- Lid of a dark, heated chamber in a plate reader; 200 a year. A 40 W foil heater on top reaches 55 °C. No light may enter.
- Datum: machine centre, z 0 at the wall tops, mm.
- Walls 6 thick, inner faces x −124/182, y ±186. M3 threads: x −127 and 185 at y −164, 10, 164; y −189 at x −105, −10, 140; y 189 at x −105, 29, 163.
- Plates pass below, at z −6.5.
- Removable detector lid: opening x −70 to 50, y −130 to −26, corners R12; M4 at x −73/53, y −133/−23; 3 mm pins, knurled to 3.3 where they press into the chamber's lid, at (−78, −78), (58, −78).
- Two pump motors hang at (−160, −135) and (−160, −21): 22 mm pilots, M3 on a 31 square. Pump bodies above: x −23/30, y ±26.3 from each.
- Circuit board: M3 at x −100/60, y 45/145. Thermal switch: M3 (113, 25), (137, 25). Probe: M4 (95, −78).

The lid has to spread the heater's 40 W, so I mill it from 6061 aluminium and anodise it black against stray light.

It lies 4 mm thick on the wall tops, and a 2 mm step drops between the walls with 0.2 mm of clearance. Light would have to turn a corner to get in. The step also makes the plate 6 mm thick inside the walls, which gives the M4 screws 1.5 diameters of thread, and it still stays 4.5 mm above passing plates.

Both pumps sit outside the chamber, on two tabs of the same plate, 52.6 mm wide, that reach 54 mm past the wall. Each motor has two screws countersunk flush under the pump body. The other two holes are plain, for long screws that come down through the body and clamp it as well. All the holes can be drilled from the top.

The twelve wall screws are M3 × 10 button heads in plain 3.4 mm holes, because they sit only 3 mm from the lid's edge. Countersinks measure 6.72 mm, and eleven of the twelve would break out of the edge by up to 0.36 mm. The button heads are 5.7 mm wide and stay 0.15 mm inside it.

CAD program (CadQuery, mm):

```python
"""Deck. Here z 0 is the table under the reader, so the wall tops are at z 118."""

import math
import cadquery as cq

SKIRT = 54
PLATE_T = 6
LAP = 2
WALL_H = 60
X0, X1, Y0, Y1 = -124, 182, -186, 186
FLOOR = SKIRT + PLATE_T
WALL_Z = FLOOR - LAP
WALL_TOP = WALL_Z + WALL_H
DECK_TOP = WALL_TOP - LAP + PLATE_T
SIDE_HOLES, FRONT_HOLES, REAR_HOLES = (-164, 10, 164), (-105, -10, 140), (-105, 29, 163)
WALL_SCREWS = [(x, y) for x in (X0 - PLATE_T / 2, X1 + PLATE_T / 2) for y in SIDE_HOLES] + [(x, Y1 + PLATE_T / 2) for x in REAR_HOLES] + [(x, Y0 - PLATE_T / 2) for x in FRONT_HOLES]
CUTOUT_AT = (125, 25)
PROBE_AT = (95, -78)
BOARD_AT = (-20, 95)
BOARD_HOLES = [(x, y) for x in (-80, 80) for y in (-50, 50)]
MOTOR_PITCH = 31
PILOT = 22.1
HEAD_AT = (25, -78)
ACCESS_X = (-95, 25)
ACCESS_Y = (-52, 52)
ACCESS_R = 12
MOUNT_SCREWS = [(x + math.copysign(3, x), y + math.copysign(3, y)) for x in ACCESS_X for y in ACCESS_Y]
MOUNT_PINS = [(x + math.copysign(8, x), 0) for x in ACCESS_X]
PUMPS = [(-160, -135), (-160, -21)]
ROLLER_D = 9
ROLLER_AT = 9.5
TRACK = ROLLER_AT + ROLLER_D / 2 + 1.3  # the rollers close the tube to 0.8 of its two walls
LID_LUG = 5.5
PUMP_W = 2 * (TRACK + 2 * LID_LUG)
PIN_BORE = 3.05


def square(pitch, x=0, y=0):
    return [(x + u * pitch / 2, y + v * pitch / 2) for u in (-1, 1) for v in (-1, 1)]


def patch(x, y, z, height, radius):
    return (
        cq.Workplane("XY", origin=(sum(x) / 2, sum(y) / 2, z))
        .rect(x[1] - x[0], y[1] - y[0])
        .extrude(height)
        .edges("|Z")
        .fillet(radius)
    )


def sunk(body, places, d):
    """Clearance holes for ISO 10642 heads."""
    return body.copyWorkplane(top).pushPoints(places).cskHole(d + 0.4, 2.24 * d, 90)


top = cq.Workplane("XY", origin=(0, 0, DECK_TOP))

deck = (
    cq.Workplane("XY", origin=(0, 0, WALL_TOP))
    .moveTo((X0 + X1) / 2, 0)
    .rect(X1 - X0 + 2 * PLATE_T, Y1 - Y0 + 2 * PLATE_T)
    .extrude(DECK_TOP - WALL_TOP)
    .pushPoints([(x + 5, y) for x, y in PUMPS])  # the pumps stand on two tabs
    .rect(58, PUMP_W)
    .extrude(DECK_TOP - WALL_TOP)
    .edges("|Z")
    .edges(cq.selectors.BoxSelector((X0 - 100, Y0, WALL_TOP - 1), (X0, Y1, DECK_TOP + 1)))
    .fillet(5.5)
)

# drops between the walls, against stray light
deck = deck.union(patch((X0 + 0.2, X1 - 0.2), (Y0 + 0.2, Y1 - 0.2), WALL_TOP - LAP, LAP, 1))

# the detector lid's opening; its limits are measured from the detector's axis, HEAD_AT
deck = deck.cut(patch(ACCESS_X, ACCESS_Y, DECK_TOP - PLATE_T, PLATE_T, ACCESS_R).translate((*HEAD_AT, 0)))

for places, d in ((MOUNT_SCREWS, 4), (MOUNT_PINS, PIN_BORE)):
    deck = deck.copyWorkplane(top).pushPoints([(HEAD_AT[0] + x, HEAD_AT[1] + y) for x, y in places]).hole(d)

m3 = [(BOARD_AT[0] + x, BOARD_AT[1] + y) for x, y in BOARD_HOLES] + [(CUTOUT_AT[0] + x, CUTOUT_AT[1]) for x in (-12, 12)]
# the wall screws have button heads, as countersinks would break out of the lid's edge
for places, d in ((m3, 3), ([PROBE_AT], 4), (PUMPS, PILOT), (WALL_SCREWS + [at for pump in PUMPS for at in square(MOTOR_PITCH, *pump)[:2]], 3.4)):
    deck = deck.copyWorkplane(top).pushPoints(places).hole(d)

deck = sunk(deck, [at for pump in PUMPS for at in square(MOTOR_PITCH, *pump)[2:]], 3)

result = deck
```
